Between a robot's elbow joint and its forearm sits a hollow corner piece through which the wires pass. The datum is where the joint's axis (z) crosses the forearm's (x). From −z comes the joint's spigot, 102.97 mm across, ending at z = −42, with 24 radial M3 threads at z = −49 and a 3 mm dowel at radius 48.25, toward +x and midway between two threads. From +x comes the forearm's spigot, 69.97 mm across, ending at x = 67, with ten radial M3 threads at x = 74 and a dowel at radius 31.75, toward +y and midway between two threads. A silicone band 1.5 mm thick covers each ring of screws. Beyond the bands, the joint's housing turns at z = −55, and a lip on the forearm, 78.4 mm inside, starts at x = 77 and is open inside as far as x = 80. The +z end stays open for a hand. A snap-in cover closes it: a 104 mm plate, 2.2 mm thick, with a 95.4 mm rim 7.5 mm deep that seals on an O-ring of 2 mm cord, and a blade from the forearm's side must be able to lift it. The joint gives up to 204 N m; gravity bends the forearm's seam with up to 49 N m. Ink splashes it. Make 800 a year.

The inside is wider than all three mouths, so a sand core has to form it. I gravity die cast the elbow in A356, then turn the mouths and paint the outside.

A short barrel with a wall of about 4 mm, 120 mm at its belly, meets the forearm's port in a smooth blend. Each spigot gets a skirt with an O-ring groove and countersunk screw holes. At 2 kN a screw and a friction of 0.1, the large seam holds 24 × 2000 × 0.1 × 0.0515 = 247 N m about its axis, above the joint's 204 N m. The forearm's seam is bent, which its spigot, 12 mm deep in the skirt, takes together with ten screws.

The open end has a 96 mm mouth in a lip 5.8 mm high. A groove 1.4 mm deep holds the cover's O-ring there, so the ring both seals the cover and keeps it in. The cover lies flush in a 2.2 mm recess. A notch 6 mm wide reaches 1.5 mm under its edge for the blade. The recess edge, which hands meet, is broken by 0.4 mm.

The part in build123d (millimetres):

```python
"""Elbow."""

import math
from dataclasses import dataclass
from build123d import *

SEAM, SKIRT, SPIGOT_STOP, PORT_FLANGE = 9, 8, 4, 5
BAND_THICK = 1.5
SKIRT_WALL, SPIGOT_WALL, SEAM_SCREW_AT = 4, 6.5, 3
SEAM_HEAD = 5.5
SEAM_HEAD_RIM = 0.4
DOWEL = 3
SEAM_GROOVE = -2.6
LEAD_IN = 0.5
EDGE_BREAK = 0.4  # on cut edges that a hand meets
SLANT = 26
CAP_WALL = 2.2
PRY_NOTCH = 6
PRY_DEPTH = 1
NOTCH_REACH = 1.5
BEARING_WIDTH = 7
BEARING_SECTION = 6
TUBE_BEARING_WIDTH = 4
PRELOAD_GAP = 1
CAM_RECESS = 3
CAM_WEB = 2.5
BRAKE_HEIGHT = 14
NUT = 2.5
ENCODER_GAP = 0.5
READER = 3.5
CARRIER = 3
BOARD_LIFT = 4
PILLAR = 28
CORD_GROOVE = 2
ELBOW_SEAM, ELBOW_END, ELBOW_EDGE, ELBOW_REACH, ELBOW_WRAP = 46, 57, 2.5, 44, 60
ELBOW_COVER = 52
ELBOW_MOUTH = 48
ELBOW_LIP = 8
COVER_GROOVE = 2.7
COVER_GROOVE_DEPTH = 1.4
COVER_GROOVE_AT = -6.4


@dataclass(eq=False)
class Size:
    """One of the two sizes of joint. Round sizes are radii; z is the joint's axis and x its port's."""

    name: str
    belly: float  # the barrel at its widest
    rim: float  # the barrel and the port at their seams
    nose: float  # from the port's axis to the output end
    port: float  # from the joint's axis to the port's shoulder
    top: float  # the cap's face
    parting: float  # the slanted rim, on the axis
    reach: float  # half the height of the port's blend
    dish: float
    wall: float
    seam_screws: int
    gear: float  # the reducer's outer ring
    gear_bolts: float
    spline: float  # its circular spline
    spline_bolts: float
    spline_proud: float
    teeth: float  # its pitch circle
    bolt: float
    bolts: int
    cam_screw: float
    o_ring: float
    shaft: float
    shaft_bore: float
    stator: float
    rotor: float
    stack: float
    stator_front: float
    casing: float
    lead_notch: float  # width
    brake: float
    brake_bolts: float
    pillars: float
    tube: float
    tube_journal: float
    tube_bore: float
    tube_bearing: float
    clip: float  # the shaft's snap ring: thickness, width, and the depth of its groove
    clip_width: float
    clip_groove: float
    nut: float  # across its flats
    output_track: float
    motor_track: float
    board: float
    board_flat: float
    board_hole: float
    tube_socket: float  # the mouth of the socket for the bus that comes through the tube
    motor_socket: float
    pegs: tuple  # holes for the sockets' pegs: x, y, diameter
    bridges: tuple  # the middle of each half bridge: x, y, angle
    pad: tuple  # the thermal pad under it: length, width
    tie: float
    bundle: float  # of the bus
    plate_flat: float
    posts: float  # the circle of the cap's screws, and of the board's
    low_lug: float

    def __post_init__(self):
        self.skirt = self.rim - BAND_THICK
        self.spigot = self.skirt - SKIRT_WALL
        self.throat = self.spigot - SPIGOT_WALL
        self.dowel = self.spigot - SPIGOT_WALL / 2
        self.seam = -self.nose - SEAM
        self.offset = self.port - self.seam
        self.flange_back = self.seam - SPIGOT_STOP
        self.flange_rim = 3 - self.nose
        self.gear_front = 8 - self.nose
        self.spline_front = self.gear_front - self.spline_proud
        self.cam_front = self.spline_front + 1
        self.shaft_front = self.cam_front + CAM_RECESS + CAM_WEB
        self.cam_bolts = (self.shaft + self.shaft_bore) / 2
        self.bearing = self.shaft + BEARING_SECTION
        self.retainer_bolts = self.bearing + 3
        self.pilot = self.spline + 0.5
        self.seal = self.shaft + 5
        self.tail = self.shaft - 0.5
        self.seat_bore = self.casing + 0.5
        self.stator_back = self.stator_front + self.stack
        self.lead = self.stator - 1.8
        self.rear_bearing = self.stator_back + 6
        self.casing_back = self.rear_bearing + BEARING_WIDTH + PRELOAD_GAP + 2
        self.brake_back = self.casing_back + BRAKE_HEIGHT
        self.shaft_back = self.brake_back + 6
        self.tube_seat = self.shaft_back - TUBE_BEARING_WIDTH - 1.5
        self.tracks = self.shaft_back + 4
        self.tube_back = self.tracks + NUT + 0.5
        self.reader = self.motor_track + 3
        self.carrier = self.tracks + ENCODER_GAP + READER
        self.board_at = self.carrier + CARRIER + BOARD_LIFT
        self.cap_seat = self.low_lug + PILLAR
        self.port_plane = Plane((self.port, 0, 0), x_dir=(0, 1, 0), z_dir=(1, 0, 0))
        self.rim_plane = Plane.XY.offset(self.parting).rotated((0, -SLANT, 0))


LARGE = Size(
    "Large", belly=60, rim=57, nose=65, port=71, top=78, parting=42, reach=63, dish=40, wall=4, seam_screws=24,
    gear=55, gear_bolts=51, spline=42.5, spline_bolts=38.5, spline_proud=10, teeth=32, bolt=4, bolts=12, cam_screw=2.5, o_ring=45.75,  # size 25 hat unit
    shaft=15, shaft_bore=10.5, stator=42.5, rotor=30, stack=22, stator_front=-21, casing=46, lead_notch=11, brake=36, brake_bolts=32, pillars=42,
    tube=9.5, tube_journal=8.5, tube_bore=7, tube_bearing=11.5, clip=1.5, clip_width=2.3, clip_groove=0.5, nut=20, output_track=19, motor_track=27,
    board=49, board_flat=35, board_hole=10, tube_socket=33, motor_socket=31, tie=14, bundle=1.9, plate_flat=41, posts=45, low_lug=27,
    pegs=tuple((x, y, 3) for x in (30.42, -37.58) for y in (-2.35, 2.35)), bridges=((-24.5, 16, 90), (0, 23.5, 0), (16.5, 16, 90)), pad=(18, 6),
)
SMALL = Size(
    "Small", belly=42, rim=40.5, nose=57, port=50, top=72, parting=36, reach=48, dish=26, wall=3.5, seam_screws=10,
    gear=35, gear_bolts=32, spline=25, spline_bolts=22, spline_proud=7, teeth=18, bolt=3, bolts=8, cam_screw=2, o_ring=27.75,  # size 14 hat unit
    shaft=10, shaft_bore=6.5, stator=25, rotor=16, stack=14, stator_front=-19, casing=28.5, lead_notch=7, brake=22, brake_bolts=19, pillars=25.5,
    tube=6, tube_journal=5, tube_bore=4, tube_bearing=7.5, clip=1.2, clip_width=1.75, clip_groove=0.4, nut=12, output_track=13, motor_track=19,
    board=34.5, board_flat=25, board_hole=7, tube_socket=21, motor_socket=25, tie=10, bundle=1.4, plate_flat=26, posts=30.5, low_lug=19,
    pegs=((-2.5, 21.78, 1.7), (2.5, 21.78, 1.7)), bridges=((-15, 14, 90), (0, 18.3, 0), (12, 12, 270)), pad=(10, 4),
)
ELBOW_PLANE = Plane((0, 0, -ELBOW_SEAM), x_dir=(1, 0, 0), z_dir=(0, 0, -1))
PRY_AT = ELBOW_COVER - NOTCH_REACH + PRY_NOTCH / 2


def polar(radius, angle):
    return radius * math.cos(math.radians(angle)), radius * math.sin(math.radians(angle))


def chamfered(corners):
    """Corners (radius, height); one with a third number is chamfered by that much."""
    points = []
    for k, (r, z, *cut) in enumerate(corners):
        if not cut:
            points.append((r, z))
            continue
        for other in (corners[k - 1], corners[(k + 1) % len(corners)]):
            share = cut[0] / math.dist((r, z), other[:2])
            points.append((r + (other[0] - r) * share, z + (other[1] - z) * share))
    return points


def section(corners, plane=Plane.XY):
    """The half section of a round piece about the plane's z axis."""
    with BuildSketch(Plane(plane.origin, x_dir=plane.x_dir, z_dir=-plane.y_dir)) as sketch:
        with BuildLine():
            Polyline(chamfered(corners), close=True)
        make_face()
    return sketch.sketch


def ring(inner, outer, low, high):
    return [(inner, low), (outer, low), (outer, high), (inner, high)]


def bolt_circle(radius, z, count, facing=1, start=0, plane=Plane.XY):
    """Places on a circle, with z out of the face: up (1) or down (-1)."""
    return [plane.location * Rot(0, 0, start + k * 360 / count) * Pos(radius, 0, z) * Rot(0 if facing > 0 else 180, 0, 0) for k in range(count)]


def radial(radius, z, angles, plane=Plane.XY):
    """Places on a round face, with z outward."""
    return [plane.location * Rot(0, 0, angle) * Pos(radius, 0, z) * Rot(0, 90, 0) for angle in angles]


@dataclass
class Holes:
    places: list
    d: float
    depth: float
    tap: float = 0
    thread: float = 0
    sink: float = 0
    reamed: bool = False


def drill(*patterns):
    """Cuts holes in the piece that is being built; blind ones end in the drill's point."""
    for h in patterns:
        mouth, point = (h.tap or h.d) / 2, h.d / 2 * math.tan(math.radians(31))
        side = [(0, 1), (h.sink / 2 + 1, 1), (mouth, mouth - h.sink / 2)] if h.sink else [(0, 0.1), (mouth, 0.1)]
        if h.tap:
            side += [(mouth, -h.thread), (h.d / 2, -h.thread)]
        cutter = revolve(section([*side, (h.d / 2, -h.depth), (0, -h.depth - point)]), mode=Mode.PRIVATE)
        with Locations(*h.places):
            add(cutter, mode=Mode.SUBTRACT)


def seam_places(j, radius, plane):
    """At 2 kN each the screws take up the play and clamp the skirt on the spigot; a large seam holds the joint's peak torque by friction alone."""
    return radial(radius, SEAM_SCREW_AT, [(k + 0.5) * 360 / j.seam_screws for k in range(j.seam_screws)], plane)


def skirt_outline(j):
    return [(0, 0), (j.skirt, 0), (j.skirt, SKIRT, 0.3), (0, SKIRT)]


def skirt_bore(j):
    return [(0, -SPIGOT_STOP), (j.spigot, -SPIGOT_STOP), (j.spigot, SKIRT - LEAD_IN), (j.spigot + LEAD_IN, SKIRT), (0, SKIRT)]


def seam_groove(j):
    """For an O-ring on the spigot, inboard of the screws."""
    return ring(j.spigot - 1, j.spigot + 1.1, SEAM_GROOVE, SEAM_GROOVE + CORD_GROOVE)


def skirt_holes(j, plane):
    return [Holes(seam_places(j, j.skirt - SEAM_HEAD_RIM, plane), 3.2, SKIRT_WALL + 1, sink=SEAM_HEAD),
            Holes(bolt_circle(j.dowel, -SPIGOT_STOP, 1, plane=plane), DOWEL + 0.05, PORT_FLANGE + 1, reamed=True)]


def add_skirt(j, plane):
    """The female half of a seam, on the piece that is being built."""
    axis = Axis(plane.origin, plane.z_dir)
    revolve(section(skirt_outline(j), plane), axis)
    revolve(section(skirt_bore(j), plane), axis, mode=Mode.SUBTRACT)
    revolve(section(seam_groove(j), plane), axis, mode=Mode.SUBTRACT)
    drill(*skirt_holes(j, plane))


def barrel_radius(j, z, nose=None):
    """A barrel's side is one arc, from its belly to the rim at its nose."""
    fall = j.belly - j.rim
    arc = ((nose or j.nose) ** 2 + fall**2) / (2 * fall)
    return j.belly - arc + math.sqrt(arc**2 - z**2)


def tee(radius, low, high, mouth, port, reach, wrap=85, crown=0):
    """A barrel of radius(z) and a port along x, joined by a blend that is tangent to both. crown makes cones of the barrel's ends."""
    with BuildPart() as barrel:
        with BuildSketch(Plane.XZ):
            with BuildLine():
                side = ThreePointArc((-radius(low), low), (-radius(0), 0), (-radius(high), high))
                Polyline(side @ 1, (0, high + crown), (0, low - crown), side @ 0)
            make_face()
        revolve()
    rails, count, steps = [], 48, 8
    for k in range(count):
        down, across = polar(1, k * 360 / count)
        z = -reach * down
        start, foot = Vector(port, mouth * across, -mouth * down), Vector(*polar(radius(z), wrap * across), z)
        normal = Vector(*polar(1, wrap * across), radius(z - 0.5) - radius(z + 0.5))
        rails.append((start, start + Vector((foot - start).dot(normal) / normal.X, 0, 0), foot))
    rows = [[a * (1 - s) ** 2 + b * 2 * s * (1 - s) + c * s**2 for a, b, c in rails] for s in (k / steps for k in range(steps + 1))]
    blend = Shell.make_loft([Wire([Edge.make_spline(row, periodic=True, parameters=list(range(count + 1)))]) for row in rows]).face()
    lip, root = blend.edges().filter_by(lambda edge: edge.is_closed).sort_by(SortBy.LENGTH)
    *ends, belly = barrel.faces().sort_by(SortBy.AREA)
    return Solid(Shell([belly.make_holes([Wire([root])]), blend, Face(Wire([lip])), *ends]))


def elbow_radius(z):
    return barrel_radius(LARGE, z, ELBOW_SEAM)


def elbow_skin():
    with BuildPart() as skin:
        add(tee(elbow_radius, -ELBOW_SEAM, ELBOW_END, SMALL.rim, LARGE.port, ELBOW_REACH, ELBOW_WRAP))
        fillet(skin.edges().sort_by(Axis.Z)[-1], ELBOW_EDGE)
    return skin.part


def elbow_room(mouth=ELBOW_MOUTH):
    inner_face = -SPIGOT_STOP - PORT_FLANGE
    with BuildPart() as room:
        with BuildSketch(Plane.XZ) as profile:
            with BuildLine():
                side = ThreePointArc(*[(LARGE.wall - elbow_radius(z), z) for z in (-ELBOW_SEAM - inner_face, 0, ELBOW_END - ELBOW_LIP)])
                Polyline(side @ 1, (0, (side @ 1).Y), (0, (side @ 0).Y), side @ 0)
            make_face()
            fillet(profile.vertices().sort_by(Axis.X)[:2], 2)
        revolve()
        revolve(section(ring(0, mouth, 0, ELBOW_END + 4)))
        revolve(section(ring(0, LARGE.throat, inner_face, SKIRT + 4), ELBOW_PLANE))
        revolve(section(ring(0, SMALL.throat, -LARGE.port / 2, SKIRT + 4), LARGE.port_plane), Axis.X)
    return room.part


def elbow_recess():
    rim, floor = ELBOW_COVER + 0.3, ELBOW_END - CAP_WALL
    return [(0, floor), (rim, floor), (rim, ELBOW_END - EDGE_BREAK), (rim + EDGE_BREAK, ELBOW_END), (0, ELBOW_END)]


with BuildPart() as elbow:
    add(elbow_skin())
    add(elbow_room(), mode=Mode.SUBTRACT)
    revolve(section(elbow_recess()), mode=Mode.SUBTRACT)
    groove = ELBOW_END + COVER_GROOVE_AT
    revolve(section(ring(0, ELBOW_MOUTH + COVER_GROOVE_DEPTH, groove, groove + COVER_GROOVE)), mode=Mode.SUBTRACT)
    with BuildSketch(Plane.XY.offset(ELBOW_END)):
        SlotCenterPoint((LARGE.belly, 0), (PRY_AT, 0), PRY_NOTCH)  # on the forearm's side
    extrude(amount=-CAP_WALL - PRY_DEPTH, mode=Mode.SUBTRACT)
    add_skirt(LARGE, ELBOW_PLANE)
    add_skirt(SMALL, LARGE.port_plane)

result = elbow.part
```
